- Keeps a robot's 21 mm cable bundle off a fast hollow shaft, and keeps the gear grease away from the cables.
- Depths are in mm below the top face of the gear cover that holds it.
- Cover: 18 thick, 47 bore, three M3 threads on a 55 circle in its top. The joint must be grease-tight.
- Fast shaft: 52 bore, 30 to 120 deep, turning at up to 3,000 rpm relative to the cover. At 22 to 30 deep it carries a lip seal for a 45 mm shaft, which must run on this part.
- Reducer floor: a 45.4 hole at 120 to 124 deep; the part passes through it and ends in the open base below.
- Bought edge bushes for a 38 bore go into both ends; a rubber boot for a 63 rim closes the top.
- It is fitted from above, after the seal is in place.
- 1,500 a year.

A seal lip rubs at π × 0.045 × 50 ≈ 7 m/s, so the surface decides the material. I take C45 tube, turn it, harden the seal track by induction and grind it. A plastic or aluminium pipe would offer the lip no hard track.

The body is 45 mm outside and 38 mm inside. That leaves a 3.5 mm wall and 3.5 mm to the shaft's bore. At 131 mm overall it passes the reducer floor and stands 4 mm proud below it, which gives the lower bush an edge.

The pipe slides into the cover instead of being pressed, so no force reaches the gears below. An O-ring in a 43.8 mm groove seals the 47 mm bore: a 2 mm cord in a 1.6 mm gap is squeezed by 20%. Three screws hold the 3 mm rim. The lower end must pass the seal without catching its lip, and a seal for a 45 mm shaft allows 41.5 mm at the tip. An end stepped down to 43.6 mm, with a 0.5 mm chamfer, would still be 42.6 mm there, 1.1 mm too wide, and the lip could catch on the step. So the lowest 4.8 mm are a smooth cone, at 20° to the axis, from 41.5 mm at the tip to the full 45 mm. I have it polished, so that no burr is left. Inside the cone the tip keeps a flat 1.25 mm wide, on which the lower bush's rim rests.

The part in build123d (millimetres):

```python
"""Cable pipe, upright as fitted. z counts up from the floor under the robot; the gear cover's top face lies at z = 310."""

import math
from collections import namedtuple
from build123d import *

DRAFT = 2
STOCK = 2.5  # on cast faces that are machined
LEAD = 0.5  # lead-in of seats
PITCH = {3: 0.5, 4: 0.7, 5: 0.8, 6: 1, 8: 1.25, 10: 1.5, 12: 1.75}
CLEAR = {3: 3.4, 4: 4.5, 5: 5.5, 6: 6.6, 8: 9, 10: 11}
SLIP = 0.02  # off a pilot
NOTCH = 2  # usual width of a slot
Unit = namedtuple("Unit", "outer flange height outer_circle outer_count outer_pilot inner inner_circle inner_count inner_pilot spline ratio")
J1_UNIT = Unit(190, 23, 55, 178, 24, 150, 148, 130, 26, 104, 114, 80)


def polar(radius, angle):
    return radius * math.cos(math.radians(angle)), radius * math.sin(math.radians(angle))


BASE_TOP = 190
DECK = BASE_TOP + J1_UNIT.height  # top of the reducer
DECK_FLOOR = DECK + 25
J1_GEARS = DECK_FLOOR + 7
DECK_TOP = J1_GEARS + 15
COVER_TOP = DECK_TOP + 18
PIPE, PIPE_BORE, PIPE_SEAT, PIPE_RIM, PIPE_RIM_T = 45, 38, 47, 63, 3
PIPE_SCREWS, PIPE_GROOVE = [polar(27.5, a) for a in (40, 160, 280)], COVER_TOP - 6
WAYS = {sign + axis: tuple(int(sign + "1") * (axis == a) for a in "XYZ") for sign in "+-" for axis in "XYZ"}
WAYS["/X"] = (-0.8, 0, 0.6)  # a slanted direction
PLANES = {"X": Plane.YZ, "Y": Plane.ZX, "Z": Plane.XY}
Flat = namedtuple("Flat", "way at size rise keep", defaults=(STOCK + 1, 0))  # size: a diameter, or width, height and corner radius; keep: a boss in it
Seat = namedtuple("Seat", "way at d depth cored", defaults=(0,))  # a bore with a lead-in; cored: the hole that is there before
Holes = namedtuple("Holes", "way spots d depth sink", defaults=(None,))  # sink: diameter and depth of a counterbore
Taps = namedtuple("Taps", "way spots d depth drilled sink", defaults=(None, None))
Slot = namedtuple("Slot", "way at angle length d depth", defaults=(NOTCH, 1.5))  # placed by its middle
DowelSlot = namedtuple("DowelSlot", Slot._fields)  # its width is H7


def drill_depth(taps):
    return taps.drilled or taps.depth + 3 * PITCH[taps.d]


def facing(way, at):
    """The place at a point whose z looks along way."""
    return Plane(origin=at, x_dir=PLANES[way[1]].x_dir, z_dir=WAYS[way]).location


def level(axis, at, points):
    """Points of a plan, given on the next two axes, at one place along an axis."""
    return [tuple(PLANES[axis].offset(at).from_local_coords(p)) for p in points]


def oblong(u0, u1, v0, v1, radius):
    return [(u0, v0, radius), (u1, v0, radius), (u1, v1, radius), (u0, v1, radius)]


def outline(points, way="+Z", at=0):
    """A face through corners (u, v, radius), at a place along an axis, that looks along way."""
    bends = []
    for k, (u, v, radius) in enumerate(points):
        corner = Vector(u, v)
        a, b = ((Vector(*points[j % len(points)][:2]) - corner).normalized() for j in (k - 1, k + 1))
        half = math.radians(a.get_angle(b)) / 2
        if radius:
            bends.append([corner + a * (radius / math.tan(half)), corner + (a + b).normalized() * (radius / math.sin(half) - radius), corner + b * (radius / math.tan(half))])
        else:
            bends.append([corner])
    edges = []
    for before, bend in zip(bends[-1:] + bends, bends):
        edges += [Edge.make_line(before[-1], bend[0])] + ([Edge.make_three_point_arc(*bend)] if bend[1:] else [])
    face = PLANES[way[1]].offset(at) * Face(Wire(edges))
    return face if face.normal_at().dot(Vector(WAYS[way])) > 0 else -face


def drafted(points, axis, start, end, edge=0, draft=DRAFT):
    """A prism along an axis that narrows from start to end, where its edge is rounded."""
    way = ("+" if end > start else "-") + axis
    with BuildPart() as prism:
        extrude(outline(points, way, start), abs(end - start), taper=draft)
        if edge:
            fillet(prism.faces().sort_by(Axis((0, 0, 0), WAYS[way]))[-1].edges(), edge)
    return prism.part


def spun(points, way="+Z", at=(0, 0, 0)):
    """A body of revolution through corners (r, z) or (r, z, radius)."""
    with BuildPart() as body:
        revolve(Plane.XZ * outline([(*p, 0)[:3] for p in points]), Axis.Z)
    return facing(way, at) * body.part


def cutter(feature):
    """What a feature takes away, about its own axis."""
    if isinstance(feature, Flat):
        if isinstance(feature.size, tuple):
            w, h, radius = feature.size
            return drafted(oblong(-w / 2, w / 2, -h / 2, h / 2, radius), "Z", 0, feature.rise, draft=0)
        return spun(oblong(feature.keep / 2, feature.size / 2, 0, feature.rise, 0))
    r, depth = feature.d / 2, feature.depth
    if isinstance(feature, (Slot, DowelSlot)):
        with BuildPart() as slot:
            with BuildSketch():
                SlotCenterToCenter(feature.length, feature.d, rotation=feature.angle)
            extrude(amount=-depth)
        return slot.part
    if isinstance(feature, Seat):
        return spun([(0, 0), (r + LEAD, 0), (r, -LEAD), (r, -depth), (0, -depth)])
    mouth = [(0, 0), (r, 0)]
    if feature.sink:
        wide, deep = feature.sink
        mouth = [(0, 0), (wide / 2, 0), (wide / 2, -deep), (r, -deep)]
    floor = [(r, -depth), (0, -depth)]
    if isinstance(feature, Taps) and drill_depth(feature) > depth:
        core = r - PITCH[feature.d] / 2
        floor = [(r, -depth), (core, -depth), (core, -drill_depth(feature)), (0, -drill_depth(feature))]
    return spun(mouth + floor)


def machine(features):
    """Cuts features into the part that is being built."""
    for feature in features:
        tool = cutter(feature)
        spots = [feature.at] if isinstance(feature, (Flat, Seat, Slot, DowelSlot)) else feature.spots
        with Locations(*[facing(feature.way, spot) for spot in spots]):
            add(tool, mode=Mode.SUBTRACT)


Round = namedtuple("Round", "start outside inside edge", defaults=((), 0.4))


def contour(piece, inside=False):
    """The points (r, z) of a turned piece's outside or inside."""
    steps, sign, edge = piece.inside if inside else piece.outside, -1 if inside else 1, piece.edge
    points, z0 = [], piece.start
    for k, (d, z1) in enumerate(steps):
        proud = [not 0 <= j < len(steps) or d > 6 and sign * (d - steps[j][0]) / 2 > edge + 0.15 for j in (k - 1, k + 1)]
        points += [(d / 2 - sign * edge, z0), (d / 2, z0 + edge)] if proud[0] else [(d / 2, z0)]
        points += [(d / 2, z1 - edge), (d / 2 - sign * edge, z1)] if proud[1] else [(d / 2, z1)]
        z0 = z1
    return points


def turned(piece):
    inside = contour(piece, True) or [(0, piece.start), (0, piece.outside[-1][1])]
    return spun(contour(piece) + inside[::-1])


def tooth_gaps(gear):
    """The ring that a hob takes from a blank: involute teeth of 20 degrees, one of them on +x."""
    pitch, pressure = gear.module * gear.teeth / 2, math.radians(20)
    base, root, top = pitch * math.cos(pressure), pitch - 1.25 * gear.module, pitch + 1.1 * gear.module

    def half_angle(r):
        roll = math.acos(min(base / r, 1))
        return math.degrees((math.pi * gear.module / 2 - gear.backlash) / (2 * pitch) + math.tan(pressure) - pressure - math.tan(roll) + roll)

    low = max(base, root)
    radii, step, edges = (low, (low + 2 * pitch) / 3 + gear.module / 4, top), 360 / gear.teeth, []
    for k in range(gear.teeth):
        rise, fall = ([polar(r, k * step + side * half_angle(r)) for r in radii] for side in (-1, 1))
        feet = [polar(root, k * step + a) for a in (-half_angle(low), half_angle(low), step - half_angle(low))]
        edges += [Edge.make_three_point_arc(*rise), Edge.make_line(rise[-1], fall[-1]), Edge.make_three_point_arc(*fall[::-1]), Edge.make_line(*feet[1:])]
        if root < base:
            edges += [Edge.make_line(feet[0], rise[0]), Edge.make_line(fall[0], feet[1])]
    with BuildPart() as gaps:
        extrude(Pos(0, 0, gear.start) * Face(Wire.make_circle(top + 2), [Wire(edges)]), gear.end - gear.start, dir=(0, 0, 1))
    return gaps.part


def keyway(bore, width, start, end):
    """Cuts a DIN 6885 keyway toward +x."""
    with Locations((0, 0, start)):
        Box(keyway_top(bore, width), width, end - start, align=(Align.MIN, Align.CENTER, Align.MIN), mode=Mode.SUBTRACT)


def keyway_top(bore, width):
    return bore / 2 + {2: 1, 3: 1.4, 5: 2.3}[width]


PIPE_BLANK = Round(BASE_TOP - 8, [(PIPE - SLIP, DECK_TOP), (PIPE_SEAT - SLIP, PIPE_GROOVE - 1.5), (PIPE_SEAT - 3.2, PIPE_GROOVE + 1.5),
                                  (PIPE_SEAT - SLIP, COVER_TOP), (PIPE_RIM, COVER_TOP + PIPE_RIM_T)], [(PIPE_BORE, COVER_TOP + PIPE_RIM_T)], LEAD)
PIPE_CUTS = [Holes("+Z", level("Z", COVER_TOP + PIPE_RIM_T, PIPE_SCREWS), CLEAR[3], PIPE_RIM_T)]
# The lower end is a smooth cone, polished and free of burrs, which leads the pipe through the lip of the seal
PIPE_NOSE, NOSE_SLOPE = 41.5, math.tan(math.radians(20))  # across the tip; the angle is to the axis
NOSE_CUT = [(PIPE_NOSE / 2, PIPE_BLANK.start), (PIPE_NOSE / 2 + 3, PIPE_BLANK.start), (PIPE_NOSE / 2 + 3, PIPE_BLANK.start + 3 / NOSE_SLOPE)]
blank = PIPE_BLANK
cuts = PIPE_CUTS
gear = None
key = None

with BuildPart() as piece:
    add(turned(blank))
    machine(cuts)
    add(spun(NOSE_CUT), mode=Mode.SUBTRACT)
    if key:
        keyway(*key)
    if gear:
        add(tooth_gaps(gear), mode=Mode.SUBTRACT)

result = piece.part
```
